A shrink-wrapped lithium pack of 1.0 kg hangs under the frame of a balancing board, and one part must hold it there. Looking along the board, with y from the centre line and z from the frame's lower face, in mm:

- The pack is 131.4 wide from z = -15.3 upward. Below that it slopes in to a flat belly at z = -41.3, y ±46.5, with corners of 9.9 radius.
- Above it, a 2 mm EVA foam tape, 30 × 100, on the frame's floor at z = 14.5 must be pressed to 1.3 mm.
- M4 threads in the frame: x = 126 and 154 from the waist, y = ±75.5, z = 0.
- The pack has this full section from x = 96 to 164.
- Cables run across below z = -44.6.
- Shocks of three times gravity; the wrap must not be cut.
- The pack must be replaceable with a screwdriver.
- 100,000 a year.

Three times the pack's weight is about 30 N. The pressed foam pushes harder, and all the time: at about 0.07 N/mm² for soft EVA, its 30 × 100 mm give 210 N. Four screws share these 240 N, 60 N each. Each foot, 40 mm wide and 2.5 mm thick, takes 120 N about 4 mm from the edge of the screw heads, which bends it with about 12 N/mm². ABS yields at about 40 N/mm², far above this, but for years on end it bears only about 10. The foam's share of the stress is about 10 N/mm² when new, and falls as the foam takes a set, so plastic is enough. Moulded ABS can also follow the pack's outline, which spreads the pressure over belly and slopes. Square inside edges, along both sides and round the windows, could cut into the wrap, so they are rounded to a radius of 0.5 mm.

The inside is the pack's own section. With its feet screwed down at z = 0, the strap fixes the belly at -41.3, and that alone presses the foam to 1.3 mm. The foam then takes up differences between packs.

The strap is 42 mm wide, enough to take both pairs of screws. It is 2 mm thick, with three outside ribs 1.2 mm high for stiffness. Its lowest point is z = -44.5, just above the cables. Six windows save material. The legs lean out by 3°, so the strap leaves the mould and slips over the pack easily. The feet are 2.5 mm thick, and four screws free the pack.

CAD program (build123d, mm):

```python
"""Battery strap."""

import math
from build123d import *

DRAFT = 1
SHUT_OFF = 3
STRAP_SCREWS = [(x, way * 75.5) for x in (126, 154) for way in (1, -1)]
LUG_T = 2.5
M4_CLEAR = 4.5
FLOOR_Z = 14.5
CELL_PITCH = 18.6
WRAP_T = 0.6
STRAP_X, STRAP_W, STRAP_T, STRAP_RIB = 140, 42, 2, 1.2
FOAM_GAP = 1.3
WRAP_EDGE_R = 0.5  # on the edges that bear on the pack, so that they don't cut its wrap


def slope(degrees):
    return math.tan(math.radians(degrees))


def polar(radius, degrees, centre=(0, 0)):
    return centre[0] + radius * math.cos(math.radians(degrees)), centre[1] + radius * math.sin(math.radians(degrees))


def posts(spots, d, z0, z1, draft=0):
    """Round posts or pins, d across at z0, that grow by the draft toward z1."""
    height, planes = abs(z1 - z0), [Plane((x, y, z0), z_dir=(0, 0, math.copysign(1, z1 - z0))) for x, y in spots]
    if draft:
        return [Solid.make_cone(d / 2, d / 2 + height * slope(draft), height, plane) for plane in planes]
    return [Solid.make_cylinder(d / 2, height, plane) for plane in planes]


def drafted(sketch, z0, z1, draft):
    """The sketch, laid at z0 and drawn to z1, narrowing by the draft."""
    with BuildPart() as prism:
        extrude(sketch, abs(z1 - z0), dir=(0, 0, 1), taper=draft)
    return Pos(0, 0, z0) * (prism.part if z1 > z0 else prism.part.mirror(Plane.XY))


def outline(corners, radius=0):
    """A closed outline through the corners, which are rounded if a radius is given."""
    clockwise = sum(a[0] * b[1] - b[0] * a[1] for a, b in zip(corners, [*corners[1:], corners[0]])) < 0
    with BuildSketch() as sketch:
        Polygon(*(corners[::-1] if clockwise else corners), align=None)
        if radius:
            fillet(sketch.vertices(), radius)
    return sketch.sketch


def block(x0, x1, y0, y1, z0, z1, draft=0, radius=0):
    """A rib, lug or pocket that has these sides at z0 and narrows toward z1."""
    return drafted(outline([(x0, y0), (x1, y0), (x1, y1), (x0, y1)], radius), z0, z1, draft)


def both_sides(solid):
    return [solid, solid.mirror(Plane.XZ)]


def along_neck(sketch, x0, x1, draft=0):
    """A sketch with y across and z up, drawn along x from x0 to x1."""
    return Plane.YZ * drafted(sketch, x0, x1, draft)


CELL_TOP = FLOOR_Z - FOAM_GAP - WRAP_T - CELL_PITCH / 2
CELL_ROWS = [(7, CELL_TOP), (7, CELL_TOP - CELL_PITCH), (6, CELL_TOP - CELL_PITCH * (1 + math.sqrt(3) / 2))]
PACK_BELLY = CELL_ROWS[-1][1] - CELL_PITCH / 2 - WRAP_T


def pack_section(grow=0):
    """The wrapped pack's section, y across and z up."""
    ends = [((count - 1) / 2 * CELL_PITCH, z) for count, z in CELL_ROWS]
    with BuildSketch() as sketch:
        add(outline([*ends, *[(-y, z) for y, z in ends[::-1]]]))
        offset(amount=CELL_PITCH / 2 + WRAP_T + grow)
    return sketch.sketch


def strap_section(grow=0):
    """The strap's inner face (grow 0) or an outer one: it bears on the pack's belly and chamfers, and its legs have draft."""
    reach = CELL_PITCH / 2 + WRAP_T + grow
    knee = polar(reach, -SHUT_OFF, (3 * CELL_PITCH, CELL_ROWS[1][1]))
    foot = knee[0] - knee[1] * slope(SHUT_OFF)
    with BuildSketch() as sketch:
        add(pack_section(grow))
        add(outline([knee, (foot, 0), (-foot, 0), (-knee[0], knee[1])]))
        Rectangle(200, 60, align=(Align.CENTER, Align.MIN), mode=Mode.SUBTRACT)
    return sketch.sketch


def strap_windows():
    columns = [(STRAP_X + way * 4.5, STRAP_X + way * (STRAP_W / 2 - 6)) for way in (1, -1)]
    return [block(x0, x1, y0, y1, PACK_BELLY - 6, -15, DRAFT, 1.5) for x0, x1 in columns for y0, y1 in ((-40, 40), (47, 62), (-62, -47))]


def wrap_edges(edges, inside):
    """The edges where the inner face ends, at the strap's sides and windows, but not those where it only bends."""
    middles = [(edge, Vertex(*(edge @ 0.5))) for edge in edges]
    return [edge for edge, middle in middles if middle.distance_to(inside) < 0.01 and min(middle.distance_to(bend) for bend in inside.edges()) > 0.01]


x0, x1, depth = STRAP_X - STRAP_W / 2, STRAP_X + STRAP_W / 2, PACK_BELLY - STRAP_T - STRAP_RIB - 1
inside = along_neck(strap_section(), x0 - 1, x1 + 1)
with BuildPart() as strap:
    add(along_neck(strap_section(STRAP_T), x0, x1) & block(x0, x1, -90, 90, 0, depth, 0.7))
    for x in (x0 + 1.7, STRAP_X, x1 - 1.7):
        add(along_neck(strap_section(STRAP_T + STRAP_RIB), x - 2, x + 2) & block(x - 1.2, x + 1.2, -90, 90, 0, depth, 0.7))
    add(both_sides(block(x0 + 1, x1 - 1, 60, STRAP_SCREWS[0][1] + 4.5, 0, -LUG_T, radius=3)))
    add(inside, mode=Mode.SUBTRACT)
    add(strap_windows(), mode=Mode.SUBTRACT)
    fillet(wrap_edges(strap.edges(), inside), WRAP_EDGE_R)
    add(posts(STRAP_SCREWS, M4_CLEAR, 0, -LUG_T), mode=Mode.SUBTRACT)

result = strap.part
```
